Two of these, closed on each other, make the barrel of a ball launcher: 6,000 a year. Balls of 40 mm pass along it between two friction wheels, one below and one above.

Datum: the barrel's axis, with s measured forward from the point straight above the head's tilt pivot.

- Wheels: 100 mm across and 30 wide, on the middle plane, with axes at s = 138, 68.5 mm below and above. They turn at up to 6,000 rpm, balanced to 2 g mm.
- Motors: the lower one on the left, the upper on the right. Each stands in a round holder, 62 mm across and 10.3 high, centred at s = 135.5 with its foot 17 mm from the middle plane. The holder must turn 60° between stops, show its setting and then be clamped. Its cap, which has a pointer, seats 30 mm from the middle plane on four 6.4 mm screw bosses, 27 mm from the holder's centre.
- Rear: the barrel rolls by hand on a 49 mm spigot that ends at s = 75. Between them are two rings, 54 mm outside and 8 long, from s = 29 and 66, and a 3.5 mm O-ring at 61.4, to be squeezed by a fifth. Two 8 x 9 mm ball plungers at s = 44.5 click into the spigot. A half flange on the spigot, 54 mm across and from s = 24.8 to 28.8, keeps the barrel on; a 3 mm pin, pressed into the barrel at s = 26.8, meets its ends at 90° of roll either way.
- Covers: 6.5 mm pegs at s = 86 and 161, standing 27 mm out.
- Muzzle: a ring 53 mm outside and 10 long, which snaps on from s = 170.
- Sides: a ball leaf on the right and a shot sensor on the left, each on a 2.9 mm tapping screw at s = 98, seated 30 mm out.
- Guards: one for each wheel, on two such screws at s = 82.5 and 193.5, 82.5 mm below or above the axis.
- Leaning load: 100 N at s = 213.

Turned half a turn about its axis, the barrel is the same, so one moulding serves as both halves and one tool makes them.

The ball runs in a 43.6 mm bore with a 2.7 mm wall, cut away round the wheels with 2 mm at each side. A 3 mm disc carries the motor's ring. Leaning puts 486 N on the front ring's seat, only 1.1 MPa. Resonance matters more, so the material is glass-filled nylon, and a ribbed beam and braced neck tie the ring to the tube. Walls ahead of and behind each wheel are screwed to the other half, so both carry each motor. I estimate a first resonance at 160 Hz, or 130 damp, against 100 Hz of wheel speed; that needs testing.

The ring has a 2 mm slit and an M4 clamp screw, and a quarter of it is cut free of the disc so that it can close. Nibs in its bore stop the holder, and engraved ticks show its setting. The O-ring's groove is 54.7 mm across, which squeezes it 19%.

The model, in CadQuery:

```python
"""Barrel half, drawn as the left one. The barrel's axis is y and forward is -y, so s = -y; x points to the left and z up."""

import math
import cadquery as cq

DUCT = 43.6  # bore of the moulded ball ducts
WALL, THIN = 3, 2.5
DRAFT = 1
BARB_HALF = 4  # a barb under a ring is short, so that the ring goes oval over it
SCREW_PASS = 3.2
SCREW_PILOT = 2.3
SCREW_BOSS = 7
CABLE_D = 5
TIE_SLOT = (1.6, 3.3)
SPIGOT_D, SPIGOT_H, LAP_H = 5.8, 1.2, 1.5  # they locate half shells on each other
BARREL_D = 49
SPIGOT_END = 75
ROLL_FLANGE, ROLL_RINGS, ROLL_RING_L, ROLL_RING_D, O_RING_AT = (24.8, 28.8), (29, 66), 8, 54, 61.4
O_RING_GROOVE = 54.7
O_RING_ROOM = 4.8
DETENT_AT = 44.5
PLUNGER_D = 8
PLUNGER_L = 9
PLUNGER_AT = 24.8
STOP_PIN_SEAT = 30.8
BARREL_END, SHELL_PEGS = 177, (86, 161)
FIN_SCREWS, BOX_SCREW = ((56, 34.5), (33.5, 34), (77, 47), (86, 29.5)), (191.5, 46)  # ahead and height, over and under the barrel
FIN, FIN_SLOT = ((23, 41, 2), (30, 41, 2), (32, 39), (65, 39, 3), (72, 52, 3), (82, 52)), (26.5, 38.5)  # the seam's flange, and a cable tie's place in it
NIP = 138
WHEEL_D = 100
WHEEL_GAP = 37
WHEEL_H = (WHEEL_D + WHEEL_GAP) / 2
DISC_R, DISC_IN, DISC_OUT, SLOT_HALF = 60, 17, 20, 32.4
REAR_WALL, REAR_ARCS = (57, 60.2), ((3, 45), (12, 45))  # radii round the wheel; angles from the rear, under the disc and on the far side
FRONT_WALL, FRONT_ARC, ARM_ARC = (51.7, 54.7), (132, 172), (108, 150)
RIB_X, SOCKET_RIB_X, RAIL_T, BEAM_HALF, NECK_RIB, REAR_POST, FRONT_POST = 36, 32, 4.2, 13, -35.5, 106.6, 166
BEAM_BRACE = ((128, -BEAM_HALF), (128, BEAM_HALF), (141, -BEAM_HALF), (152, BEAM_HALF))  # ahead and height
NECK_BRACE = ((REAR_POST, NECK_RIB), (121, -BEAM_HALF), (135.5, NECK_RIB), (151, -BEAM_HALF), (FRONT_POST, NECK_RIB))
POSTS = ((REAR_POST, -BEAM_HALF), (REAR_POST, NECK_RIB), (110, -48)), ((FRONT_POST, 21), (FRONT_POST, NECK_RIB), (162, -50))
TAIL_STAY = ((97, -27.5), (91, NECK_RIB), (104, -56))
ECCENTRIC, GAP_OPEN, GAP_SHUT = 2.5, 15, 45  # turning the motor holders so far sets the gap from 38.3 to 33.5
HOLDER_R, HOLDER_H, RING_R, RING_PLAY, NIB_R = 31, 10.3, 35.3, 0.03, 27
SLIT, CLAMP_R, CLAMP_X, CLAMP_LUG, CLAMP_PASS, RELIEF = 2, 39.5, 23.7, (44, 4.5), 4.2, 1.6
SCALE_R = (38.5, 47.5)
SCALE_DEEP = 0.4
POINTER_TURN = 245
TICK_STEP = 7.5
CAP_SEAT = 30
CAP_SCREW_R = 27
CAP_BOSS = 6.4
GUARD_SCREWS = ((-55.5, 14), (55.5, 14))
SIDE_SCREW = 98
SIDE_SEAT = 30
SIDE_WINDOW = (13.8, 27.5)
MUZZLE_AT = 170
MUZZLE_L = 10
MUZZLE_GRIP = 3.4
MUZZLE_BARB = 0.55
PEG_D, PEG_BORE, PEG_SEAT = 6.5, 3.5, 27
PX, NX, PY, NY, PZ, NZ = (1, 0, 0), (-1, 0, 0), (0, 1, 0), (0, -1, 0), (0, 0, 1), (0, 0, -1)
LEFT, RIGHT = 1, -1


def tan(degrees):
    return math.tan(math.radians(degrees))


def polar(r, degrees, about=(0, 0)):
    return about[0] + r * math.cos(math.radians(degrees)), about[1] + r * math.sin(math.radians(degrees))


def outline(points):
    """A closed outline through (u, v) or (u, v, corner radius)."""
    corners = [p[:2] for p in points]
    sketch = cq.Sketch().polygon([*corners, corners[0]])
    for u, v, r in (p for p in points if len(p) == 3):
        sketch = sketch.reset().vertices(cq.NearestToPointSelector((u, v, 0))).fillet(r)
    return sketch.reset()


def both_sides(half):
    return [*half, *[(-p[0], *p[1:]) for p in half[::-1] if p[0]]]


def rect(u0, u1, v0, v1):
    return (u0, v0), (u1, v0), (u1, v1), (u0, v1)


def gather(parts):
    """Several bodies on one stack, to be joined or cut together."""
    stack = cq.Workplane()
    for part in parts:
        stack.add(part)
    return stack


def prism(plane, points, length, draft=DRAFT):
    """An outline drawn out from a plane; it narrows by the draft as it goes."""
    return cq.Workplane(plane).placeSketch(outline(points)).extrude(length, taper=draft)


def across(points, x0, x1, draft=DRAFT):
    """A (y, z) outline drawn from x0 to x1."""
    return prism(cq.Plane.named("YZ", (x0, 0, 0)), points, x1 - x0, draft)


def pin(at, way, d, length, draft=DRAFT):
    """A boss, peg or cored hole: d across at its root, narrowing by the draft."""
    at, way = cq.Vector(at), cq.Vector(way)
    if draft:
        return cq.Workplane(obj=cq.Solid.makeCone(d / 2, d / 2 - length * tan(draft), length, at, way))
    return cq.Workplane(obj=cq.Solid.makeCylinder(d / 2, length, at, way))


def turned(points, plane):
    """An (r, height) outline turned about the plane's normal."""
    section = cq.Plane(plane.origin, plane.xDir, plane.yDir * -1)
    return cq.Workplane(section).placeSketch(outline(points)).revolve(360, (0, 0, 0), (0, 1, 0))


def screw_hole(y, z, side, depth=9):
    """Between two half shells: the right one passes the screw, the left one takes its thread."""
    return pin((-SPIGOT_H, y, z), PX, SCREW_PASS + 0.1 if side == RIGHT else SCREW_PILOT + 0.1, depth + SPIGOT_H, 0.6)


def spigot(y, z, side):
    """Round such a screw: a spigot on the left half, and its socket in the right one."""
    return pin((0, y, z), NX, SPIGOT_D, SPIGOT_H, 8) if side == LEFT else pin((0, y, z), PX, SPIGOT_D + 0.06, SPIGOT_H + 0.1, 8)


def side_rib(a, b, t, foot=DISC_IN, top=RIB_X, draft=0.6):
    """A round-ended rib from a to b, drawn from foot to top."""
    (ya, za), (yb, zb) = a, b
    return (
        cq.Workplane("YZ", origin=(foot, (ya + yb) / 2, (za + zb) / 2))
        .slot2D(math.dist(a, b) + t, t, math.degrees(math.atan2(zb - za, yb - ya)))
        .extrude(top - foot, taper=draft)
    )


def lap(side):
    """Along the duct's seam: a lip on the left half, and its rebate in the right one."""
    out, wide, high = (0.7, 1.2, -LAP_H) if side == LEFT else (0.45, 1.8, LAP_H + 0.2)
    z = side * (DUCT / 2 + out)
    return side_rib((-SPIGOT_END - 6, z), (SLOT_HALF + 8 - NIP, z), wide, 0, high, 0)


def tie_slot(y, z, x0, x1, flat=False):
    """A cable tie passes through it along x. flat: the cable runs level."""
    w, h = TIE_SLOT[::-1] if flat else TIE_SLOT
    return across(rect(y - w / 2, y + w / 2, z - h / 2, z + h / 2), x0, x1, -0.6)


BESIDE_CABLE = (CABLE_D + TIE_SLOT[0]) / 2
ALONG_BARREL = cq.Plane((0, 0, 0), NZ, NY)
WHEEL_AXIS = (-NIP, -WHEEL_H)
RING_AXIS = (ECCENTRIC - NIP, -WHEEL_H)
RING = cq.Plane((DISC_IN, *RING_AXIS), PY, PX)  # its x axis points to the rear
RING_H = CAP_SEAT - DISC_IN - 0.1
CLAMP_SCREW = (CLAMP_X, RING_AXIS[0] - CLAMP_R, -WHEEL_H - SLIT / 2 - CLAMP_LUG[1])
ROLL_STOP = sum(ROLL_FLANGE) / 2
SOCKET_R = ROLL_RING_D / 2 + 0.05


def ahead(points):
    return [(-p[0], *p[1:]) for p in points]


def side_window():
    """The ball leaf presses on its rear edge; on the other side the shot sensor looks through it."""
    inner, outer = 18, 30
    flare = (outer - inner) * tan(DRAFT)
    return across(rect(-SIDE_SCREW - SIDE_WINDOW[1] - flare, -SIDE_SCREW - SIDE_WINDOW[0] + flare, -5 - flare, 5 + flare), outer, inner)


def wheel_slot():
    return across(rect(-NIP - SLOT_HALF, SLOT_HALF - NIP, -40, 40), 0, DISC_IN)


def motor_disc():
    t = DISC_OUT - DISC_IN
    bosses = [pin((DISC_IN, y - NIP, -z - WHEEL_H), PX, 8, t, 0) for y, z in GUARD_SCREWS]
    bosses.append(pin((DISC_IN, -BOX_SCREW[0], -BOX_SCREW[1]), PX, SCREW_BOSS + 0.6, t, 0))
    limits = [(y - NIP, z) for y, z in both_sides([(70, -140), (70, -30), (SLOT_HALF - 1, -26), (SLOT_HALF - 1, -14)])]
    return (
        pin((DISC_IN, *WHEEL_AXIS), PX, 2 * DISC_R, t, 0)
        .union(gather(bosses))
        .intersect(across(limits, DISC_IN, DISC_OUT, 0))
        .union(across(rect(1 - SLOT_HALF - NIP, SLOT_HALF - 1 - NIP, -30, -14), DISC_IN, DISC_OUT, 0))
        .union(across(rect(-NIP, 7 - REAR_POST, -30, 0.8 - BARREL_D / 2), DISC_IN, DISC_OUT, 0))
    )


def round_wheel(section, angles, x0, x1):
    """A wall round the lower wheel, of an (r, x) section; its ends draw in from x0 to x1."""
    start, end = angles
    wedge = [WHEEL_AXIS, *[polar(2 * DISC_R, a, WHEEL_AXIS) for a in (start, end)]]
    return turned(section, cq.Plane((0, *WHEEL_AXIS), NZ, PX)).intersect(across(wedge, x0, x1, 0.6))


def upstand(radii, top):
    """The section of such a wall that stands on the seam."""
    (inner, outer), lean = radii, tan(0.6)
    return (inner - DISC_IN * lean, 0), (outer + DISC_IN * lean, 0), (outer - (top - DISC_IN) * lean, top), (inner + (top - DISC_IN) * lean, top)


def front_arm():
    """On the far side it ties the front wall to the barrel's side, and passes over the muzzle."""
    return round_wheel(upstand(FRONT_WALL, RIB_X), ARM_ARC, DISC_IN, RIB_X - 1).mirror("XY")


def rear_joint(near):
    """It joins the rear wall to the tube. Under the disc, its face toward the wheel draws off the core."""
    (inner, outer), front, rear = REAR_WALL, -REAR_POST - 1.8, -REAR_POST + 2.4
    foot, heel = [polar(r, REAR_ARCS[0][1] - 1, WHEEL_AXIS) for r in (inner + 0.4, outer + 0.4)], -0.5 - BARREL_D / 2
    bend, (y, z) = -18.5, foot[1]
    crest = bend + (rear - front) * (bend - z) / (y - rear)  # where the foot's upper face meets the post's front
    post = across(rect(front, rear, heel, -BEAM_HALF), 0, RIB_X, 0.6)
    joint = post.union(across([(front, crest), (front, heel), (rear + 1.2, heel), *foot], 0, RIB_X, 0.6))
    joint = joint.cut(wheel_slot())
    if near:
        joint = joint.cut(across([(front, heel + 0.4), (rear + 1.4, heel + 0.4), polar(inner + 0.8, REAR_ARCS[0][1] - 1.5, WHEEL_AXIS), WHEEL_AXIS], 0, DISC_IN, 0.6))
    return joint


def seam_fin():
    return across(ahead([(FIN[0][0], -SOCKET_R), *[(s, -h, *r) for s, h, *r in FIN], (88.5, -37), (100.5, -23), (SPIGOT_END, -23)]), 0, WALL, 0)


def near_walls():
    """Behind and ahead of the wheel, under this half's disc. They are screwed to the other half's far walls, so that both halves carry each motor."""
    lean, (s, h) = DISC_OUT * tan(0.6), BOX_SCREW
    turn = math.degrees(math.atan2(WHEEL_H - h, NIP - s))
    inner, outer = REAR_WALL
    rear = round_wheel([(inner + lean, 0), (outer + lean, 0), (outer, DISC_OUT), (inner, DISC_OUT)], REAR_ARCS[0], DISC_OUT, 0)
    inner, outer = FRONT_WALL
    front = round_wheel([(inner + lean, 0), (outer, 0), (outer + lean, DISC_IN), (inner, DISC_IN)], FRONT_ARC, DISC_IN, 0)
    boss = pin((DISC_IN, -s, -h), NX, SCREW_BOSS + 0.3, DISC_IN, 0.6)
    rib = side_rib(polar(outer - 0.7, turn, WHEEL_AXIS), (-s, -h), WALL, DISC_IN, 0)
    return gather([rear, front, boss, rib, rear_joint(True), seam_fin()])


def far_walls():
    """The same walls round the other half's wheel."""
    rear = round_wheel(upstand(REAR_WALL, DISC_OUT), REAR_ARCS[1], 0, DISC_OUT)
    front = round_wheel(upstand(FRONT_WALL, RIB_X), FRONT_ARC, 0, DISC_IN)
    boss = pin((0, -BOX_SCREW[0], -BOX_SCREW[1]), PX, 9, WALL, 0)
    return gather([rear, rear_joint(False), seam_fin(), front, boss]).mirror("XY")


def disc_bracing():
    """A braced beam along the barrel's side, and a braced neck from it to the motor's ring."""
    rails = [((SPIGOT_END - 1, z), (FRONT_POST, z)) for z in (-BEAM_HALF, BEAM_HALF)]
    braces = [BEAM_BRACE, NECK_BRACE, (TAIL_STAY[1], (MUZZLE_AT + MUZZLE_L, NECK_RIB))]
    bracing = cq.Workplane()
    for lines, t, top in (((*rails, *POSTS), RAIL_T, RIB_X), (braces, WALL, RIB_X), ([TAIL_STAY], WALL + 0.4, CAP_SEAT - 1)):
        for line in lines:
            for a, b in zip(ahead(line), ahead(line[1:])):
                bracing = bracing.union(side_rib(a, b, t, DISC_IN, top))
    for z in (-BEAM_HALF, BEAM_HALF):
        bracing = bracing.union(across(rect(-SPIGOT_END - 1, -ROLL_RINGS[0], z - 1.5, z + 1.5), DISC_OUT, SOCKET_RIB_X, 0.6))
    return bracing.cut(pin((0, *RING_AXIS), PX, 2 * RING_R - 5, RIB_X, -0.6))


def ring_bore():
    """The motor holder's seat. Four nibs lie between the holder and its cap; the holder's screw bosses stop against them."""
    r, boss = HOLDER_R + RING_PLAY, math.degrees(math.asin(CAP_BOSS / 2 / CAP_SCREW_R))
    bore = pin(RING.origin, PX, 2 * r, RING_H, 0.6)
    for turn in (0, 90, 180, 270):
        start, end = turn + GAP_OPEN + boss, turn + 90 - GAP_SHUT - boss
        nib = (
            cq.Workplane(RING)
            .workplane(offset=HOLDER_H + 0.1)
            .moveTo(*polar(NIB_R, start))
            .lineTo(*polar(HOLDER_R + 2, start))
            .lineTo(*polar(HOLDER_R + 2, end))
            .lineTo(*polar(NIB_R, end))
            .threePointArc(polar(NIB_R, (start + end) / 2), polar(NIB_R, start))
            .close()
            .extrude(WALL)
        )
        bore = bore.cut(nib)
    return bore


def ring_relief():
    """It frees a quarter of the ring, with its lug, from the disc."""
    reach, t = CLAMP_LUG
    r, half_width, start, end = RING_R + RELIEF / 2 - 0.3, RELIEF / 2 + 0.3, 185, 270
    inner, outer, middle = r - half_width, r + half_width, (start + end) / 2
    return (
        cq.Workplane(RING)
        .moveTo(*polar(inner, start))
        .threePointArc(polar(inner, middle), polar(inner, end))
        .threePointArc(polar(half_width, end + 90, polar(r, end)), polar(outer, end))
        .threePointArc(polar(outer, middle), polar(outer, start))
        .threePointArc(polar(half_width, start - 90, polar(r, start)), polar(inner, start))
        .close()
        .extrude(DISC_OUT - DISC_IN)
        .union(prism(RING, [(*p, 1) for p in rect(-reach - RELIEF, 2 - RING_R, -SLIT / 2 - t - RELIEF, 0)], DISC_OUT - DISC_IN, 0))
    )


def clamp_ring():
    reach, t = CLAMP_LUG
    lug = prism(RING, [(*p, 1) for p in rect(-reach, -HOLDER_R, -SLIT / 2 - t, SLIT / 2 + t)], RING_H, 0.6)
    return pin(RING.origin, PX, 2 * RING_R, RING_H, 0.6).union(lug)


def ring_slit():
    return prism(RING, rect(-CLAMP_LUG[0] - 1, 1 - HOLDER_R, -SLIT / 2, SLIT / 2), RING_H, -0.6)


def gap_scale():
    """A sunk field with engraved ticks. The cap's pointer is read against it: each tick is 0.3 mm on one wheel."""
    (inner, outer), first = SCALE_R, POINTER_TURN - GAP_SHUT
    start, end = first - 3, POINTER_TURN + GAP_OPEN + 3
    face = cq.Workplane(RING).workplane(offset=DISC_OUT - DISC_IN)
    field = (
        face.moveTo(*polar(inner, start))
        .lineTo(*polar(outer, start))
        .threePointArc(polar(outer, (start + end) / 2), polar(outer, end))
        .lineTo(*polar(inner, end))
        .threePointArc(polar(inner, (start + end) / 2), polar(inner, start))
        .close()
        .extrude(-SCALE_DEEP)
    )
    ticks = round((GAP_OPEN + GAP_SHUT) / TICK_STEP) + 1
    for k, length in ((0, 6), (1, 3.5)):
        field = field.union(
            cq.Workplane(RING)
            .workplane(offset=DISC_OUT - DISC_IN)
            .polarArray(inner + 1 + length / 2, first + k * TICK_STEP, 2 * TICK_STEP, len(range(k, ticks, 2)), fill=False)
            .rect(length, 0.8)
            .extrude(-2 * SCALE_DEEP)
        )
    return field


def barrel_moulding():
    """The left half, with the lower motor's disc. The same piece turned over is the right half.

    With both halves screwed together the motors first ring at about 160 Hz, and at 130 in damp nylon; the wheels' top speed is 100.
    """
    r, out, rib = BARREL_D / 2, SOCKET_R + 2.6, BARREL_D / 2 + 0.6
    groove, last = O_RING_GROOVE / 2, O_RING_AT + O_RING_ROOM / 2
    lands = ((ROLL_RINGS[0] + ROLL_RING_L + 0.2, SOCKET_R, SOCKET_R), (last - O_RING_ROOM - 2, SOCKET_R, groove), (last, groove, SOCKET_R))
    ribs = [s for a, before, after in lands for s in ((before, a), (rib, a + 0.2), (rib, a + 1.8), (after, a + 2))]
    lip = ROLL_FLANGE[0] - 0.2
    inside = [(rib, lip - 2.5), (rib, lip), (SOCKET_R, lip + 0.25), *ribs, (SOCKET_R, SPIGOT_END), (DUCT / 2 + 0.7, SPIGOT_END + 0.6),
        (DUCT / 2, SPIGOT_END + 2), (DUCT / 2, BARREL_END - 1), (DUCT / 2 + 1, BARREL_END)]
    neck, catch = r - MUZZLE_BARB - 0.05, MUZZLE_AT + MUZZLE_GRIP + 0.1
    shoulder = [(neck - 0.4, BARREL_END), (neck, BARREL_END - 1), (neck, MUZZLE_AT), (r + 1.2, MUZZLE_AT - 0.15), (r + 1.2, MUZZLE_AT - 0.8), (r, MUZZLE_AT - 2)]
    outside = [*shoulder, (r, NIP - SLOT_HALF - 4), (r + 1.2, SPIGOT_END + 3.6), (out, SPIGOT_END + 2.4), (out, lip - 2)]

    half = turned([(0, inside[0][1]), (rib, inside[0][1]), *outside[::-1], (0, BARREL_END)], ALONG_BARREL)
    half = half.union(gather([pin((0, -DETENT_AT, 0), way, PLUNGER_D + 2 * THIN, PLUNGER_AT + PLUNGER_L + THIN, 0) for way in (PZ, NZ)]))
    half = half.intersect(across(rect(-BARREL_END - 10, 0, -50, 50), 0, 50, 0))
    barbs = turned([(neck - 1, catch), (r, catch), (r, catch + 0.6), (neck - 1, BARREL_END)], ALONG_BARREL)
    half = half.union(barbs.intersect(across(rect(-BARREL_END - 1, -MUZZLE_AT, -30, 30), 0, BARB_HALF)))  # barbs for the muzzle
    half = half.cut(wheel_slot()).union(motor_disc())
    for walls in (near_walls(), far_walls(), front_arm()):
        half = half.union(walls)
    half = half.cut(ring_relief()).union(disc_bracing()).union(clamp_ring())
    half = half.cut(ring_bore()).cut(ring_slit()).cut(gap_scale())

    half = half.union(gather([pin((0, -s, -h), PX, SCREW_BOSS - 0.4, 8) for s, h in FIN_SCREWS]))
    screws = (*FIN_SCREWS, BOX_SCREW)
    half = half.union(gather([spigot(-s, -h, LEFT) for s, h in screws]))
    for s, h in screws:
        half = half.cut(gather([spigot(-s, h, RIGHT), screw_hole(-s, h, RIGHT, WALL), screw_hole(-s, -h, LEFT)]))
    half = half.cut(pin((DISC_OUT, -BOX_SCREW[0], -BOX_SCREW[1]), NX, 3.6, 9.5, 0.6))

    half = half.union(gather([pin((22, -s, 0), PX, PEG_D + 3.7, 10) for s in SHELL_PEGS]))  # sockets for the shell's pegs
    half = half.union(pin((22, -SIDE_SCREW, 0), PX, SCREW_BOSS, SIDE_SEAT - 22))  # takes the ball leaf or the shot sensor
    half = half.union(pin((26, -ROLL_STOP, 0), PX, SCREW_BOSS + 0.6, STOP_PIN_SEAT - 26))
    half = half.cut(turned([(0, inside[0][1] - 1), (rib, inside[0][1] - 1), *inside, (0, BARREL_END)], ALONG_BARREL))

    half = half.union(lap(LEFT)).cut(lap(RIGHT))
    for h in (1, -1):
        half = half.cut(pin((0, -DETENT_AT, 0), (0, 0, h), PLUNGER_D + 0.06, PLUNGER_AT + PLUNGER_L, 0))
        half = half.cut(tie_slot(-FIN_SLOT[0], h * (FIN_SLOT[1] - BESIDE_CABLE), 0, WALL, True))
    for s in SHELL_PEGS:  # each peg stands on its socket's floor
        half = half.cut(pin((PEG_SEAT, -s, 0), PX, PEG_D - 0.1, 10, -0.6)).cut(pin((PEG_SEAT, -s, 0), NX, PEG_BORE, 2.5))
    half = half.cut(gather([pin((20, -SIDE_SCREW, 0), PX, SCREW_PILOT - 0.1, 10, -0.6), pin((24, -ROLL_STOP, 0), PX, 3, 10, 0), side_window()]))
    return half.cut(gather([pin((DISC_IN, y - NIP, -z - WHEEL_H), PX, SCREW_PASS, DISC_OUT - DISC_IN, 0) for y, z in GUARD_SCREWS]))


result = barrel_moulding().cut(pin(CLAMP_SCREW, PZ, CLAMP_PASS, SLIT + 2 * CLAMP_LUG[1], 0))
```
